Base plate of a welded arm that carries a laser head's vertical slide out over the work. Coordinates in mm from the middle of the guide carriage: x across, y forward, z = 0 at the seat.

- Seat: two risers at x = ±75, each 45 wide, 210 long and 25 high, on four guide blocks, which are reached through them by M5 screws at x = ±59 and ±91, y = ±57 and ±93.
- Ball-nut housing below: two M8 screws at x = ±28, y = 0.
- Cable-chain bracket on top: two M6 screws at x = -80, y = ±20.
- Two upright side plates, 8 thick, weld on at x = ±42, from y = -115 to the front.
- The front plate's rear face is at y = 515.5.
- A cable chain runs beside it, beyond x = -135.
- Carries 30 kg about 580 mm ahead of the middle and up to 250 mm above the seat, and accelerates forward and back at 10 m/s².
- The guides need a flat seat after welding.
- 60 a year.

The arm is a weldment, so its floor is S235 plate, laser-cut with all its holes. It starts at 10 mm; 0.5 mm is ground off the seat after welding, because weld heat would otherwise leave the four guide blocks twisted against each other. The finished plate is 9.5 mm.

Over the blocks it is 220 mm wide, which covers the outer screws at x = ±91 and stays 25 mm from the chain. From y = 125 it tapers to 140 mm at the front. Only the side plates need a footing there, and 24 mm remains outside each for the weld. Less weight at the tip helps acceleration.

Weight and acceleration of the load together make 30 x (9.81 x 0.58 + 10 x 0.25) = 246 N m. The arm itself weighs about 35 kg, centred 320 mm ahead of the middle and 130 mm above the seat, and adds 35 x (9.81 x 0.32 + 10 x 0.13) = 155 N m. Blocks 150 mm apart take the 401 N m as 2,670 N per pair, about 335 N for each M5 screw. The M5 and M8 holes are clearance holes; the two for the bracket are tapped M6.

CAD program (build123d, mm):

```python
"""Ram floor."""

from build123d import *

GRIND = 0.5  # what a seat loses when it is ground after welding
CLEAR = {3: 3.4, 4: 4.5, 5: 5.5, 6: 6.6, 8: 9, 10: 11, 12: 13.5, 16: 17.5}
PLATE = 10
SLIDE_T = 20
GUIDE_X = 75
RUNNER_H, RUNNER_Y, RISER_H = 30, 75, 25
RUNNER_SCREWS = [(x, y) for x in (-16, 16) for y in (-18, 18)]
TABLE_H = RUNNER_H + RISER_H
NUT_BLOCK_SCREWS = [(-28, 0), (28, 0)]
TABLE_AT = {"Y": 375, "Z": 220}
Y_SLIDE_BACK = -1050
Z_TABLE_T = 15
HEAD_OUT = 55
RAM_FLOOR_T = PLATE - GRIND
RAM_FRONT_T = 15 - GRIND
RAM_FRONT = -HEAD_OUT - Z_TABLE_T - TABLE_H - SLIDE_T - RAM_FRONT_T
RAM_REACH = RAM_FRONT - Y_SLIDE_BACK - TABLE_AT["Y"]
CUT = Mode.SUBTRACT


def about(centre, points):
    return [(centre[0] + x, centre[1] + y) for x, y in points]


def boss(d, span, points=((0, 0),), plane=Plane.XY, mode=Mode.ADD):
    """Cylinders at points of a plane, over a span along its normal."""
    with Locations(*[plane.location * Pos(x, y, sum(span) / 2) for x, y in points]):
        Cylinder(d / 2, abs(span[1] - span[0]), mode=mode)


def holes(d, span, points=((0, 0),), plane=Plane.XY):
    boss(d, span, points, plane, CUT)


def outline(*corners, mode=Mode.ADD):
    """A polygon in the current sketch; a corner's third number is its radius."""
    if sum(a[0] * b[1] - b[0] * a[1] for a, b in zip(corners, corners[1:] + corners[:1])) < 0:
        corners = corners[::-1]
    face = Face(Wire.make_polygon([c[:2] for c in corners]))
    for x, y, radius in (c for c in corners if len(c) == 3):
        face = face.fillet_2d(radius, [face.vertices().sort_by_distance((x, y, 0))[0]])
    add(face, mode=mode)


def riser_holes():
    return [p for y in (-RUNNER_Y, RUNNER_Y) for p in about((0, y), RUNNER_SCREWS)]


def table_screws():
    return [p for x in (-GUIDE_X, GUIDE_X) for p in about((x, 0), riser_holes())]


def table_holes(t):
    holes(CLEAR[5], (0, t), table_screws())
    holes(CLEAR[8], (0, t), NUT_BLOCK_SCREWS)


with BuildPart() as floor:
    with BuildSketch():
        outline((-110, -125, 6), (110, -125, 6), (110, 125), (70, RAM_REACH), (-70, RAM_REACH), (-110, 125))
    extrude(amount=RAM_FLOOR_T)
    table_holes(RAM_FLOOR_T)
    holes(6, (0, RAM_FLOOR_T), [(-80, y) for y in (-20, 20)])

result = floor.part
```
